Two of these per gripper, 60 a year, anchor the tie rods that pull the jaws shut. Each is welded upright to a flat face of a stainless column. The pivot axis is horizontal and 14.5 mm out from that face.

The rod ends in a standard fork: 16 mm wide, slot 8.2 mm, slot bottom 16 mm from the pin's axis, and a tail that reaches up to 10.8 mm behind the axis as it turns. The rod swings from 5.7 to 35.8 degrees below horizontal. It also needs about 2.5 degrees of sideways freedom, because the column twists.

The pin is 7.8 mm thick and sits in 8 mm holes in the fork. It runs in a wrapped dry bush, 8 mm inside, 10 mm outside and 6 mm long, pressed into your part. The rod pulls with up to 310 N.

A flat eye is enough here, laser-cut from 304 plate so that it welds to the column. Strength isn't the issue: the net section beside the bush is (18 − 10) × 6.35 = 51 mm², so 310 N gives 6 MPa.

The fork settles the thickness. At 6.35 mm the plate holds the whole 6 mm bush and leaves 0.9 mm on each side in the 8.2 mm slot, room for about 5 degrees of sideways tilt. The pin's play sets the limit: 0.2 mm over the 6 mm bush and 0.2 mm over the 16 mm fork give 1.9 + 0.7 = 2.6 degrees, just over the 2.5 needed.

The end is a 9 mm radius about the pin, well short of the slot's bottom at 16 mm, and leaves a 4 mm wall round the bush. The sides run straight back to the weld at 18 mm wide. The fork's tail passes the column with 3.7 mm to spare.

Welding would distort a finished bore, so the 10 mm hole is reamed afterwards. It has a 0.4 mm lead-in for pressing the bush.

The part in OpenSCAD (millimetres):

```openscad
// Column lug, lying flat: the pin's axis is z through the origin, and the column's face is at x = -14.5.

$fn = 96;

T_HEAVY = 6.35;
LEAD_IN = 0.4;  // at the mouths of reamed holes and on spigots
SLEEVE = 35;  // side of the jaw arms' tube; the column's side is 35 too
INNER_X = 32;
LUG_W = 18;
WRAPPED_BUSH_OD = 10;
reach = INNER_X - SLEEVE / 2;
eps = 0.01;

module eye() {
    difference() {
        linear_extrude(T_HEAVY)
            union() {
                circle(d = LUG_W);
                translate([-reach, -LUG_W / 2])
                    square([reach, LUG_W]);
            }
        translate([0, 0, -eps])
            cylinder(h = T_HEAVY + 2 * eps, d = WRAPPED_BUSH_OD);
        translate([0, 0, T_HEAVY - LEAD_IN - eps])
            cylinder(h = LEAD_IN + 2 * eps,
                     r1 = WRAPPED_BUSH_OD / 2 - eps,
                     r2 = WRAPPED_BUSH_OD / 2 + LEAD_IN + eps);
    }
}

eye();
```
